Boxes on the top shelf of a robot-drawn cart must not slide when it brakes. The shelf itself, a flat metal sheet, carries their weight; this piece only locates them.

1. Two boxes, side by side, each 245 x 395 mm at the base and up to 20 kg, lifted in and out by hand.
2. Braking reaches 1.6 m/s².
3. The shelf is 520 mm deep. Post caps stand at its corners, with 720 mm between their inner sides.
4. It is fixed over the shelf's aluminium edge rails, which take M6 screws in two rows, 480 mm apart, at the middle and 235 mm to each side.
5. Visible, wiped daily, with no sharp edges.
6. 10 to 35 °C; fitted at about 20 °C.
7. 60 a year.

A flat frame with two openings locates the boxes without carrying them. Grey acrylic, 12 mm thick, is laser-cut in one pass; it wipes clean and needs no paint.

The openings are 250 x 400 mm, which leaves 2.5 mm round each box. Set 310 mm apart in a sheet of 680 x 520 mm, they leave bars 60 mm wide everywhere. The sheet stays 20 mm clear of the post caps. In braking a box pushes with 20 x 1.6 = 32 N, and the edge, upright for 11 mm, stops it low down.

Acrylic cracks if screws squeeze it, and it grows more than aluminium. The six holes are therefore 8.5 mm, for 8 mm steel sleeves that take the screws' force. A corner hole lies 336 mm from the middle, and 15 K shifts it by 336 x 0.000047 x 15 = 0.24 mm, just within the 0.25 mm of play. The opening corners have a 6 mm radius, to avoid cracks starting there.

The laser leaves the upper edges square, where hands and cloths pass, and that would miss point 5. After cutting, a router therefore gives the upper edges of the outline and of both openings a 1 mm chamfer, which still leaves 11 mm of upright edge to stop a box.

CAD program (CadQuery, mm):

```python
"""Top tray."""

import cadquery as cq

CART_L = 520
PROFILE = 40
POST_Y = (CART_L - PROFILE) / 2
SHELF_SCREW_X = 235
TOP_TRAY, TOP_WINDOW, TOP_WINDOW_PITCH = (680, 520, 12), (250, 400), 310
LIMITER_HOLE = 8.5
TRAY_EDGE = 1  # chamfer where hands and cloths pass
BOTH = (1, -1)
SHELF_SCREWS = [(x * SHELF_SCREW_X, y * POST_Y) for x in (-1, 0, 1) for y in BOTH]

windows = (
    cq.Workplane("XY")
    .rarray(TOP_WINDOW_PITCH, 1, 2, 1)
    .rect(*TOP_WINDOW)
    .extrude(TOP_TRAY[2])
    .edges("|Z")
    .fillet(6)
)

tray = (
    cq.Workplane("XY")
    .box(*TOP_TRAY, centered=(True, True, False))
    .edges("|Z")
    .fillet(3)
    .cut(windows)
    .faces(">Z")
    .edges()
    .chamfer(TRAY_EDGE)  # without the screw holes, which washers cover
    .faces(">Z")
    .workplane(origin=(0, 0, TOP_TRAY[2]))
    .pushPoints(SHELF_SCREWS)
    .hole(LIMITER_HOLE)
)

result = tray
```
